- Turns with a camera's roll motor, covers it from the front, and limits its swing.
- Datum: the rotor's front face, on the roll axis, forward positive, mm.
- Rotor: 28 diameter, four M2 threads on a 10 square, 5 bore with leads through it.
- In front: a metal plate, rear face at 3.9, with the same holes; M2 × 8 screws clamp plate and disc to the rotor. The camera yoke closes round with a 20.2 hole, its rear face at 2.4.
- Around: a fixed ring of 53.5 bore, floor at −3.9. On soft mounts, the two shift by an estimated 0.3.
- The ring's stop: 2.4 wide, from radius 23.2 outward, front end at −0.9; at mid-swing it stands midway between two of the rotor's threads.
- Swing 40° each way, stopped at 43°; 0.03 N m.
- Carries 115 g, centred some 30 ahead.
- 5,000 a year.

Cover, spacer and end stop share one axis, so they are one moulding. PC-ABS is stiff and shrinks little, which keeps the disc true.

A hub of 20 mm fills the space up to the plate at 3.9 mm, so the four screws clamp through solid material, and it fits the yoke's hole with 0.1 mm all round. Four blind holes core it against sink marks. A low ring behind the disc fits over the rotor and centres it.

The disc is 51 mm across and 1.4 mm thick. That leaves 1.25 mm to the fixed ring, well over the 0.3 mm of movement. A skirt reaches back to −2.4, so it overlaps the stop by 1.5 mm. Its gap is 92° wide: twice 43°, plus the stop's own width. At 0.03 N m the stop presses on the gap's end with little more than 1 N.

The part in build123d (millimetres):

```python
"""Roll disc. z points forward from the face that lies on the roll motor's rotor."""

import math
from build123d import *

ROLL_EACH_WAY = 40
OVERRUN = 3
ROLL_STOP_W = 2.4
ROLL_DISC_D, ROLL_DISC_Y, ROLL_DISC_T, ROLL_SKIRT, ROLL_HUB_D = 51, 34, 1.4, 2.4, 20
GIMBAL_D = 28
GIMBAL_HOLES = [(x * 5, y * 5) for x in (1, -1) for y in (1, -1)]  # M2, 10 square
PLATE_T = 1.5
PLATE_HOLE = 7
ROLL_PLATE_Y = 30


def post(d, z0, z1, at=(0, 0), draft=0.0):
    """A round post or pin, d across at z0, that narrows toward z1 by its draft."""
    plane = Plane((*at, z0), x_dir=(1, 0, 0), z_dir=(0, 0, z1 - z0))
    if not draft:
        return Solid.make_cylinder(d / 2, abs(z1 - z0), plane)
    return Solid.make_cone(d / 2, d / 2 - abs(z1 - z0) * math.tan(math.radians(draft)), abs(z1 - z0), plane)


def turned(outline):
    """A solid of revolution about z from (radius, z) corners."""
    return Solid.revolve(Face(Wire.make_polygon([(r, 0, z) for r, z in outline])), 360, Axis.Z)


def polar(r, angle):
    return r * math.cos(math.radians(angle)), r * math.sin(math.radians(angle))


def prism(face, z0, z1):
    return Solid.extrude(Pos(0, 0, z0) * face, (0, 0, z1 - z0))


def plate_holes():
    return [((0, 0), PLATE_HOLE), *((p, 2.2) for p in GIMBAL_HOLES)]


def roll_disc_room():
    spigot = turned([(GIMBAL_D / 2 + 0.1, 0), (GIMBAL_D / 2 + 1.2, 0), (GIMBAL_D / 2 + 1.2, -1.8), (GIMBAL_D / 2 + 0.4, -1.8)])
    return post(ROLL_DISC_D - 2.6, -ROLL_SKIRT, 0, draft=2).cut(spigot)


def skirt_gap():
    """The fixed ring's stop stands in this gap of the roll disc's skirt."""
    half = ROLL_EACH_WAY + OVERRUN + math.degrees(math.asin(ROLL_STOP_W / (ROLL_DISC_D - 2.6)))
    corners = [polar(ROLL_DISC_D * r, a * half) for r, a in ((0.44, -1), (0.7, -1), (0.7, 0), (0.7, 1), (0.44, 1), (0.44, 0))]
    return prism(Face(Wire.make_polygon(corners)), -ROLL_SKIRT, 0)


with BuildPart() as disc:
    add(post(ROLL_DISC_D, -ROLL_SKIRT, ROLL_DISC_T, draft=2))
    fillet(disc.edges().sort_by(Axis.Z)[-1], 0.8)
    add(post(ROLL_HUB_D, ROLL_DISC_T, ROLL_DISC_Y + ROLL_DISC_T - ROLL_PLATE_Y - PLATE_T))
    add([roll_disc_room(), skirt_gap(), *(post(d, -1, 6, p) for p, d in plate_holes())], mode=Mode.SUBTRACT)
    add([post(4, ROLL_DISC_T, 6, polar(6.6, a), -1) for a in range(0, 360, 90)], mode=Mode.SUBTRACT)  # cored against sink

result = disc.part
```
